- What it does: covers lamps and infrared parts on top of a toy quadcopter, glows with the lamp behind it, and takes the blow when the toy lands upside down.
- Blow: 48.5 g from 1.5 m, 0.7 J, on a hard floor.
- Must pass coloured light and 940 nm infrared, upward and sideways.
- Datum: top face of the cage's hub, on the centre axis.
- Hub: 0.85 mm thick, with 1.6 mm holes at radius 12.4 on the four diagonals. 1.4 x 4 mm tapping screws come from below through two opposite holes. The cage's ribs begin to rise at radius 14.4.
- Under the dome: everything lies within 13.25 mm of the datum point. A sensor's sleeve, 5 mm across, ends 13 mm up, and the dome must all but touch it, to keep stray light out.
- Height available: 22 mm.
- Quantity: 200,000 a year.

Light has to get out and a floor must not crack it, so I mould the dome in clear polycarbonate; acrylic is as clear but breaks more easily.

The outside is cut into flat facets, 14.4 mm from the centre, which break up the lamp's light. The inside is a smooth ball of 13.35 mm radius. That leaves 1.05 mm of wall at the thinnest point, the middle of each facet, and closes to 0.1 mm over the sensor's sleeve.

Two bosses take the screws, with 1.2 mm pilot holes. Two pegs of 1.4 mm, 1.2 mm long, go through the other two holes and share sideways knocks with the screws.

The rim is 29.6 mm across and would touch the cage's rising ribs. A bevel under it, 0.5 mm wide and 0.3 mm high, clears them. The mould opens straight: a polished, faceted cavity and a ball-shaped core.

CAD program (FreeCAD, mm):

```python
"""Dome."""

import math
import FreeCAD as App
import Part
from FreeCAD import Vector

DRAFT = 0.7  # degrees
DIAGONALS = (45, 135, 225, 315)
SCREW_D = 1.4
SHORT_SCREW = 4
PILOT_D = 1.1
BOSS_D = 3
PEG_D = 1.4
GRID_T = 0.85
DOME_R, DOME_WALL, DOME_RIM_R, DOME_RIM_H = 14.4, 1.05, 14.8, 1
FACET_ROWS = ((10, 24), (22, 24), (34, 20), (46, 18), (59, 12), (73, 6), (90, 1))  # elevation, count
DOME_BOSS_R = 12.4
DOME_BEVEL_W, DOME_BEVEL_H = 0.5, 0.3  # under the rim, where the cage's ribs rise from the hub
DOME_PILOT_D = 1.2  # PC takes a wider pilot than PP


def polar(r, angle, z=0):
    return Vector(r * math.cos(math.radians(angle)), r * math.sin(math.radians(angle)), z)


def lean(height, angle=DRAFT):
    """What a drafted wall loses over that height."""
    return height * math.tan(math.radians(angle))


def turned(points, x=0, y=0):
    """A half section (r, z), revolved about the upright at x, y."""
    outline = Part.makePolygon([Vector(r, 0, z) for r, z in points + points[:1]])
    body = Part.Face(outline).revolve(Vector(0, 0, 0), Vector(0, 0, 1), 360)
    return body.translated(Vector(x, y, 0))


def pilot(z0, z1, x=0, y=0, d=PILOT_D):
    """Pilot hole of a tapping screw that enters at z0: a lead-in, a straight band, then draft."""
    way = math.copysign(1, z1 - z0)
    band = z0 + 2 * SCREW_D * way
    return turned([(0, z0), (SCREW_D / 2, z0), (d / 2, z0 + 0.25 * way), (d / 2, band), (d / 2 - lean(abs(z1 - band)), z1), (0, z1)], x, y)


def around(part, angles):
    return [part.rotated(Vector(0, 0, 0), Vector(0, 0, 1), a) for a in angles]


def ball(radius):
    return Part.makeSphere(radius, Vector(0, 0, 0), Vector(0, 0, 1), 0, 90, 360)


def make_dome():
    dome = Part.makeBox(3 * DOME_R, 3 * DOME_R, 2 * DOME_R, Vector(-1.5 * DOME_R, -1.5 * DOME_R, 0))
    outside = Part.makeBox(6 * DOME_R, 6 * DOME_R, 4 * DOME_R, Vector(-3 * DOME_R, -3 * DOME_R, 0))
    for row, (elevation, count) in enumerate(FACET_ROWS):
        for k in range(count):
            normal = polar(math.cos(math.radians(elevation)), (k + row % 2 / 2) * 360 / count, math.sin(math.radians(elevation)))
            facet = App.Placement(normal * DOME_R, App.Rotation(Vector(0, 0, 1), normal))
            dome = dome.cut(outside.transformed(facet.toMatrix()))
    dome = dome.fuse(Part.makeCylinder(DOME_RIM_R, DOME_RIM_H)).removeSplitter()
    dome = dome.cut(turned([(DOME_RIM_R - DOME_BEVEL_W, 0), (DOME_RIM_R + DOME_BEVEL_W, 0), (DOME_RIM_R + DOME_BEVEL_W, 2 * DOME_BEVEL_H)]))
    dome = dome.cut(ball(DOME_R - DOME_WALL))
    # two bosses for screws and two for pegs
    height = DOME_R - 4
    for a, d in zip(DIAGONALS, (BOSS_D + 0.5, PEG_D + 1.2) * 2):
        boss = Part.makeCone(d / 2 - lean(height), d / 2, height, Vector(DOME_BOSS_R, 0, 0))
        boss = boss.rotated(Vector(0, 0, 0), Vector(0, 0, 1), a)
        dome = dome.fuse(boss.common(ball(DOME_R - 0.3)))
    dome = dome.removeSplitter()
    for hole in around(pilot(0, SHORT_SCREW - GRID_T + 0.5, DOME_BOSS_R, d=DOME_PILOT_D), DIAGONALS[::2]):
        dome = dome.cut(hole)
    for peg in around(turned([(0, 0), (PEG_D / 2, 0), (PEG_D / 2, -0.9), (PEG_D / 2 - 0.2, -1.2), (0, -1.2)], DOME_BOSS_R), DIAGONALS[1::2]):
        dome = dome.fuse(peg)
    return dome.removeSplitter()


result = make_dome()
Part.show(result)
```
